- Carries a robot hand on top of its forearm and slides as the wrist rolls by ±49°. Datum: roll axis, sliding plane at z 0.
- Below: a flat PLA cap, 47 (x) by 62 (y), edges rounded, with a 33.5 bore. In the bore an aluminium gear ends flush at z 0, with M3 threads 5 deep. The gear's collar, 36.4 across, lies 0.2 under the cap's 3.5 thick roof and keeps the hand from tipping off.
- Above: an aluminium bracket with a web 20 (x) by 57 (y) and 2 thick. A slot 18 wide runs from x -3 out to +x.
- M3 x 8 pan screws pass through the bracket into the gear, at radius 13.8 and at 72, 108, 252 and 288°.
- Ten 2 mm sleeves, a bundle 10.4 wide, pass at 45°. At z 0 their rows stand at x 4.9 and 7.9; they shift as the wrist rolls.
- Load: 6 N of weight, and 1.47 N m of tilting at motor stall.
- Greased, indoors. 5 a year.

This is a sliding washer with a window. The tilt sets its load: 1.47 N m over about 40 mm, from its rim to the far side of the gear, gives 37 N. On a broad PLA ring with grease that is little, so a bearing isn't worth its cost.

The disc is 44 across, which leaves, inside the lower edge's 0.3 chamfer, a sliding ring 5 wide round the bore and just stays on the cap's flat. Two ears continue it under the bracket's full length. At 2 mm thick it leaves the M3 x 8 screws 4 mm of thread in the gear.

The window runs from x -5 to 14 and is 18 wide, so the sleeves can shift. Its corners are R4, and its upper edge is chamfered by 0.8 where sleeves may lean on it. Below the chamfer, 2.5 mm remain between window and screw holes.

It is printed solid, since the screws clamp through it, and with the sliding face on the printer's smooth bed, which leaves that face flat.

The part in CadQuery (millimetres):

```python
"""Turntable. Clamped between bracket and gear, it rides greased on the cap and carries the hand's weight. Origin on its lower face."""

import math
import cadquery as cq

LEAD_IN = 0.4
CLEAR_D = 3.3
TURNTABLE_D, TURNTABLE_T, TURNTABLE_WINDOW = 44, 2, (-5, 14, 9)  # the window: from x, to x, half width
BRACKET_L = 57
BRACKET_W = 20
NOTCH_R = 4
BRACKET_SCREW_R, BRACKET_SCREW_ANGLES = 13.8, (72, 108, 252, 288)  # each over a gap of the gear's teeth


def sin(angle):
    return math.sin(math.radians(angle))


def cos(angle):
    return math.cos(math.radians(angle))


def polar(r, angle):
    return r * cos(angle), r * sin(angle)


BRACKET_SCREWS = [polar(BRACKET_SCREW_R, angle) for angle in BRACKET_SCREW_ANGLES]

start, end, half = TURNTABLE_WINDOW
r, x, y = TURNTABLE_D / 2, BRACKET_W / 2, BRACKET_L / 2
shoulder = math.sqrt(r**2 - x**2)  # where the disc meets the bracket's sides

window = (
    cq.Workplane("XY", origin=((start + end) / 2, 0, 0))
    .rect(end - start, 2 * half)
    .extrude(TURNTABLE_T)
    .edges("|Z")
    .fillet(NOTCH_R)
)

table = (
    cq.Workplane("XY")
    .moveTo(x, -shoulder)
    .threePointArc((r, 0), (x, shoulder))
    .lineTo(x, y)
    .lineTo(-x, y)
    .lineTo(-x, shoulder)
    .threePointArc((-r, 0), (-x, -shoulder))
    .lineTo(-x, -y)
    .lineTo(x, -y)
    .close()
    .extrude(TURNTABLE_T)
    .edges("|Z and (>Y or <Y)")
    .fillet(3)
    .cut(window)
)
table = table.faces("<Z").edges().chamfer(0.3)
table = (
    table.faces(">Z")
    .edges(cq.selectors.BoxSelector((start - 1, -half - 1, TURNTABLE_T - 0.1), (end + 1, half + 1, TURNTABLE_T + 0.1)))
    .chamfer(2 * LEAD_IN)
)
table = table.cut(cq.Workplane("XY").pushPoints(BRACKET_SCREWS).circle(CLEAR_D / 2).extrude(TURNTABLE_T))

result = table
```
